This rail carries two hardened 6 mm shafts, on which a carriage with grooved rollers runs; 10,000 are needed a year. Measured from the flat bed and the rail's centre plane, the shaft centres lie 13 mm up and 8.25 mm to each side, and the shafts are 300 mm long. Five M5 socket head screws (head 8.5 mm across, 5 mm high) hold the rail from above, 60 mm apart on the centre line, the outer ones 30 mm from the ends, with their heads below the top. Each roller presses its shaft inward with up to 910 N, at up to 30° above or below the horizontal. The moving parts leave a space 27 mm wide up to 3.5 mm above the bed, then 20 mm wide up to 18.6 mm. The rail works indoors among chips and should be light.

The section is constant and must be light, so I extrude it in 6063-T6, then saw, drill and anodise it.

The web is 19.5 mm wide, which leaves 0.25 mm to the space limit on each side. It reaches 1.5 mm past each shaft's centre, so the seat wraps 240° and its mouth is 5.2 mm: the shaft cannot fall out. The lips are extruded open and rolled onto the shaft. A relief groove behind the shaft lets them close.

That groove is only 0.15 mm deep because the screw heads are close. With 9.5 mm counterbores, 0.35 mm of wall is left between counterbore and groove. The counterbores are 6 mm deep and sink the heads by 1 mm.

A foot 26 mm wide and 3 mm thick widens the stance on the bed and stays 0.5 mm below the moving parts above it. The T-slot underneath takes an M3 square nut.

The part in CadQuery (millimetres):

```python
"""Rail, drawn with its lips closed on the shafts; as extruded, the upper lips stand 6 degrees open."""

import cadquery as cq

RAIL_L, RAIL_H, WEB_W = 300, 18, 19.5
FOOT_W, FOOT_T = 26, 3
LIP_R, EDGE_R = 1.5, 0.4
LINE_W, LINE_DEPTH = 0.8, 0.3
SLOT_W, SLOT_Z, SLOT_H, MOUTH_W, MOUTH_LEAD = 6.6, 3.2, 3.5, 3.5, 1  # takes a DIN 562 M3 square nut
SHAFT_D = 6
SHAFT_PITCH = 16.5
SHAFT_Z = 13
RELIEF_DEPTH, RELIEF_H = 0.15, 2.4  # lets the lip close on its shaft; shallow, so that no counterbore breaks in
HOLE_COUNT, HOLE_PITCH = 5, 60
HOLE_D = 5.5  # ISO 273 clearance for an ISO 4762 M5 screw
CBORE_D, CBORE_DEPTH, CBORE_MOUTH = 9.5, 6, 10.6
RAIL_HOLES = [(0, (k - (HOLE_COUNT - 1) / 2) * HOLE_PITCH) for k in range(HOLE_COUNT)]
ON_EDGE = (True, True, False)

rail = (
    cq.Workplane("XY")
    .box(FOOT_W, RAIL_L, FOOT_T, centered=ON_EDGE)
    .union(cq.Workplane("XY").box(WEB_W, RAIL_L, RAIL_H, centered=ON_EDGE))
    .edges("|Y and (not >Z)")
    .fillet(EDGE_R)
    .edges("|Y and >Z")
    .fillet(LIP_R)
)

# T-slot
slot = (
    cq.Workplane("XY")
    .box(MOUTH_W, RAIL_L, SLOT_Z, centered=ON_EDGE)
    .union(cq.Workplane("XY", origin=(0, 0, SLOT_Z)).box(SLOT_W, RAIL_L, SLOT_H, centered=ON_EDGE))
    .edges("|Y and (not <Z)")
    .fillet(EDGE_R)
)
rail = (
    rail.cut(slot)
    .edges("|Y")
    .edges(cq.selectors.BoxSelector((-MOUTH_W, -RAIL_L, -EDGE_R), (MOUTH_W, RAIL_L, EDGE_R)))
    .chamfer(MOUTH_LEAD)
)

# Shaft seats
seats = cq.Workplane("XZ", origin=(0, 0, SHAFT_Z)).rarray(SHAFT_PITCH, 1, 2, 1)
shafts = seats.circle(SHAFT_D / 2).extrude(RAIL_L / 2, both=True)
reliefs = (
    cq.Workplane("XZ", origin=(0, 0, SHAFT_Z))
    .rarray(SHAFT_PITCH, 1, 2, 1)
    .rect(SHAFT_D + 2 * RELIEF_DEPTH, RELIEF_H)
    .extrude(RAIL_L / 2, both=True)
    .edges("|Y")
    .fillet(EDGE_R)
)
rail = rail.cut(shafts).cut(reliefs)

# Centre line
line = (
    cq.Workplane("XZ", origin=(0, 0, RAIL_H))
    .polyline([(-LINE_W / 2, 0), (0, -LINE_DEPTH), (LINE_W / 2, 0)])
    .close()
    .extrude(RAIL_L / 2, both=True)
)
rail = rail.cut(line)

result = (
    rail.copyWorkplane(cq.Workplane("XY", origin=(0, 0, RAIL_H)))
    .pushPoints(RAIL_HOLES)
    .cskHole(CBORE_D, CBORE_MOUTH, 90, depth=CBORE_DEPTH)
    .pushPoints(RAIL_HOLES)
    .hole(HOLE_D)
)
```
